- One of two parallel beams that carry the rails of a fast sheet-feeding slide.
- Datum: the slide's centreline and the top of the cross plates that the beams stand on. This beam's middle is 110 mm from the centreline.
- The main supports are 1,000 mm apart; the beam is 1,423 mm long and overhangs both.
- A rail seat, 40 mm wide and 9.1 mm thick, runs along its top and is ground after welding, which takes 0.4 mm off.
- The slide's nut block hangs 40 mm below the seat's top. Leads up to 16 mm high lie on the cross plates beneath it.
- Cable trays reach out to 83 mm from the centreline.
- Moving load: 15 kg, shared by two beams; the whole slide also accelerates sideways at 7.6 m/s².
- Needed: 80 a year.

Height comes first. With a 50 mm beam and the 9.1 mm seat, the nut block clears the cross plates by 19 mm, and the 16 mm of leads pass under it. A 40 mm beam would leave 9 mm and catch them.

The load comes from above and, when the slide steps, from the side. A square hollow section is equally stiff both ways, so I choose 50 × 50 × 4 mm S235. Half the moving load, 74 N at mid-span, bends it by 0.03 mm. A solid bar would add mass that the drive has to accelerate.

Its inner face lies 85 mm from the centreline, 2 mm clear of the trays, and its top leaves 5 mm on each side of the 40 mm seat, at the rounded corners, for welds. The beam is only sawn to length. Accuracy comes from grinding the seats afterwards, but that takes only 0.4 mm off. Ordinary tube may be bowed by 0.15% of its length, here 2.1 mm, and be 0.5 mm over or under its height. So both beams of a slide are cut from one bar, and the welded frame is straightened until its two seats lie within 0.3 mm of one plane, before they are ground.

The part in OpenSCAD (millimetres):

```openscad
// Saddle beam, along y with z up. The origin is the beam's middle: 110 from the slide's centreline and 25 above the cross plates.

$fn = 96;

T19 = 19.05;
SADDLE_BEAM = [50, 50, 4];
SADDLE_Y = [1460, 2845];
SADDLE_L = SADDLE_Y[1] - SADDLE_Y[0] + 2 * T19;

module rounded_rectangle(w, h, r) {
    offset(r = r)
        square([w - 2 * r, h - 2 * r], center = true);
}

// Hollow section with corners of 1.5 walls.
module box_section(w, h, wall) {
    difference() {
        rounded_rectangle(w, h, 1.5 * wall);
        rounded_rectangle(w - 2 * wall, h - 2 * wall, 0.5 * wall);
    }
}

rotate([90, 0, 0])
    linear_extrude(height = SADDLE_L, center = true)
        box_section(SADDLE_BEAM[0], SADDLE_BEAM[1], SADDLE_BEAM[2]);
```
